In each end cover of an air cylinder a floating seal acts as a check valve. Something must keep it in its pocket while letting it lift.

- The aluminium cover has a 34 mm counterbore, 2.7 mm deep, with a ledge at its floor that runs in to 32 mm. The seal's pocket lies below the ledge.
- The piston lands flush with the top of the counterbore, so nothing may stand above it.
- The seal is 30.6 mm across and lifts against this part. Six notches in its top face carry the air inward.
- A 24 mm plunger passes through the middle at every stroke and must not touch.
- Incoming air at up to 1.0 MPa can push the seal up with about 280 N.
- 6,000 are needed a year.

A flat washer does the job, and at 6,000 a year one compound die can pierce and blank it in a single stroke from DC01 sheet. It is then tumbled and zinc plated.

The hole is 27 mm. That clears the plunger by 1.5 mm all round and still overlaps the seal by 1.8 mm a side. The outside is 33.8 mm, a slip fit, because a punched rim is too rough to press into aluminium.

The sheet is 1.5 mm thick, which leaves 1.2 mm of counterbore above it. There the cover can be staked inward in four places without reaching the piston. With lugs 4 mm wide and 0.8 mm high, 280 N gives 280 / 12.8 = 22 MPa in shear. The web is 3.4 mm wide, over twice the sheet thickness, so it blanks cleanly.

The part in OpenSCAD (millimetres):

```openscad
// Seal retainer.

$fn = 96;

// seal retainer
keeper_d = 34;
keeper_id = 27;
keeper_t = 1.5;
keeper_play = 0.2;

outer = keeper_d - keeper_play;
inner = keeper_id;
thickness = keeper_t;

eps = 0.01;

module ring() {
    difference() {
        cylinder(d = outer, h = thickness);
        translate([0, 0, -eps])
            cylinder(d = inner, h = thickness + 2 * eps);
    }
}

ring();
```
